Two flat steel levers stand up through a snow thrower's panel, one for speed and one for the throw's height. Each ends in a knob for a gloved hand.

- The lever's tang is 4 mm thick and 34.5 mm long. It narrows from 8.7 mm wide at its shoulders to 8 mm at the tip.
- A 3 mm cross hole goes through the tang's thickness, 8 mm above the shoulders, for a spring pin 12 mm long.
- The hand pushes from any side, or pulls up, with up to 100 N.
- The knob must not rattle, turn or come off, and must have no sharp edge.
- Frost to -25 °C, and sunlight through a shed window.
- 100,000 a year, black.

A mushroom about 48 mm across fills a gloved palm and can be pushed from any side. I mould it in polypropylene, an impact copolymer, since the plain kind turns brittle in frost; carbon black shields it from the sun. Solid, it would sink and take long to cool, so it is hollow from below, with walls of 3 to 4 mm and eight 2 mm ribs from the rim to the neck.

Fingers hook under the rim to pull, and square edges there would be sharp. So the rim's two lower edges are rounded by 0.8 mm, and the lower edges of the eight ribs, 1 mm further in, and the neck's foot by 0.5 mm.

The neck is 13.2 mm across and reaches down to the lever's shoulders. Its slot is 35 mm deep, which leaves 0.5 mm above the tang. At the top the slot measures 7.9 x 4.1 mm. Its width is just under the tang's, so the knob is driven on. It widens by 0.6 degrees a side toward the mouth, to come off the mould's core.

The tang tapers to match in width, but not in thickness. A plain slot, 3.9 mm thick at the top, would grip only the top 4 mm there and be 0.6 mm too wide at the mouth, so the knob could rock once the fit eases. Instead the slot's broad sides stand clear of the tang, and each has two 1 mm wide ribs, clear of the pin's hole. Their crests are 3.9 mm apart at the top and 3.95 mm near the mouth, so they grip the tang nearly all the way down. In the last millimetre they open to 4.45 mm, to let the tang in. As the crests have so little taper, the mould's core is polished lengthwise there.

In the cold the plastic shrinks onto the steel, but in warmth, and as the plastic creeps, the press fit alone could work loose, so a pin holds it. The 3 mm hole is drilled through the neck afterwards, which saves a slide in the mould. Under a 100 N pull the pin presses on the plastic with about 4.5 MPa. Its 12 mm length stays inside the neck.

CAD program (CadQuery, mm):

```python
"""Lever knob. Driven onto the lever's tang, and pinned. z = 0 lies 22 mm above the lever's shoulders."""

from math import radians, tan
import cadquery as cq

STICK_T = 4
TANG_W = 8
KNOB_PIN = 14


def turned(*corners):
    """A body of revolution about z, from its (radius, z) or (radius, z, fillet) corners."""
    outline = cq.Sketch().polygon([c[:2] for c in corners + corners[:1]])
    for x, z, r in [c for c in corners if len(c) > 2]:
        outline = outline.reset().vertices(cq.selectors.NearestToPointSelector((x, z, 0))).fillet(r)
    return cq.Workplane("XZ").placeSketch(outline.reset()).revolve(360, (0, 0, 0), (0, 1, 0))


def tapered(length, width, depth, taper):
    """A block from z = 13 down, its sides drawn in by taper degrees."""
    narrowing = 2 * depth * tan(radians(taper))
    return (
        cq.Workplane("XY", origin=(0, 0, 13))
        .rect(length, width)
        .workplane(offset=-depth)
        .rect(length - narrowing, width - narrowing)
        .loft(ruled=True)
    )


def knob_shell(neck):
    """A mushroom, hollow toward its neck, with eight ribs; its lower edges are rounded for the fingers."""
    dome = [(0, 16), (24.5, 14, 13), (24, 0)]
    shell = turned(*dome, (22, -6, 0.8), (20, -6, 0.8), (19.5, 11, 9), (neck + 0.5, 12.4), (neck, -22, 0.5), (0, -22))
    low = 1 - 18 * tan(radians(1))  # half a rib's width at its lower edge
    rib = cq.Workplane("YZ", origin=(neck - 1.15, 0, 0)).polyline([(-1, 13), (1, 13), (low, -5), (-low, -5)]).close().extrude(22 - neck)
    rib = rib.faces("<Z").edges("|X").fillet(0.5)
    for k in range(8):
        shell = shell.union(rib.rotate((0, 0, 0), (0, 0, 1), 45 * k))
    return shell.intersect(turned(*dome, (24, -30), (0, -30)))


tang = tapered(TANG_W - 0.1, STICK_T + 0.1, 35, -0.6)

# Grooves in it leave two ribs on each broad side of the slot, which grip the tang and open at the mouth to let it in
top, mouth = STICK_T / 2 - 0.05, STICK_T / 2 - 0.025
groove = cq.Workplane("YZ", origin=(2, 0, 0)).polyline([(top, 14), (mouth, -21), (mouth + 0.5, -23), (4, -23), (4, 14)]).close().extrude(1)
for x in (0, -5):
    for angle in (0, 180):
        tang = tang.cut(groove.translate((x, 0, 0)).rotate((0, 0, 0), (0, 0, 1), angle))
pin = cq.Workplane("XZ", origin=(0, 0, -KNOB_PIN)).circle(3 / 2).extrude(8, both=True)

result = knob_shell(6.6).cut(tang).cut(pin)
```
